This roller pushes 1 mm solder wire at up to 50 mm/s, while a ball bearing opposite squeezes the wire against it with 15 N. It sits on a motor's 5 mm shaft with a 0.5 mm flat; from the front face of the feeder block, the shaft ends 9 mm in front, and the wire's centre runs 5 mm in front of that face and 8 mm from the shaft's axis. The motor is fitted from behind with the roller already on it, through a 21 mm hole in the block. Flux dust is present, the wire runs all day, and 300 rollers are needed each year.

The wire line settles the working diameter: 8 mm less half the wire is 7.5 mm, so the rim is 15 mm across. That passes the 21 mm hole with 3 mm to spare all round.

The rim is 6 mm wide and centred on the wire. Behind it a 13 mm hub reaches back into the block's hole and takes an M3 set screw on the shaft's flat. Putting the screw there keeps the rim unbroken, and it is tightened before the motor goes in.

The wire always runs on the same narrow band under 15 N. I therefore turn the roller from 420 stainless and harden it, which resists both wear and flux. The rim is plain, with its front edge chamfered 0.3 mm. Its grip on the wire has to be proved by test.

The model, in build123d:

```python
"""Feed roller."""

from build123d import *

ROLLER_D = 15
NY = (0, -1, 0)
CUT = Mode.SUBTRACT


def boss(at, way, d, length, mode=Mode.ADD):
    with Locations(Plane(at, z_dir=way).location):
        Cylinder(d / 2, length, align=(Align.CENTER, Align.CENTER, Align.MIN), mode=mode)


def bore(at, way, d, depth, lead=0, pointed=False):
    """A hole with a lead-in at its mouth; a blind one ends flat, or in the drill's point."""
    boss(at, way, d, depth, CUT)
    for z, radii, high in [(0, (d / 2 + lead, d / 2), lead)] * bool(lead) + [(depth, (d / 2, 0), 0.3 * d)] * pointed:
        with Locations(Plane(at, z_dir=way).offset(z).location):
            Cone(*radii, high, align=(Align.CENTER, Align.CENTER, Align.MIN), mode=CUT)


def outline(points, plane=Plane.XY, holes=()):
    """A sketch through corners (x, y) or (x, y, radius), less such holes."""
    with BuildSketch(plane) as sketch:
        for corners, mode in [(points, Mode.ADD), *[(hole, CUT) for hole in holes]]:
            area = sum(a[0] * b[1] - b[0] * a[1] for a, b in zip(corners, corners[1:] + corners[:1]))
            Polygon(*[c[:2] for c in corners[::1 if area > 0 else -1]], align=None, mode=mode)
            for x, y, radius in [c for c in corners if len(c) == 3 and c[2]]:
                fillet(sketch.vertices().sort_by_distance((x, y, 0))[0], radius)
    return sketch.sketch


r = ROLLER_D / 2
with BuildPart() as roller:
    revolve(outline([(2.5, -5), (6.5, -5), (6.5, 2), (r, 2), (r, 7.7), (r - 0.3, 8), (2.5, 8)], Plane.XZ), Axis.Z)
    bore((0, r, -2), NY, 3, r)

result = roller.part
```
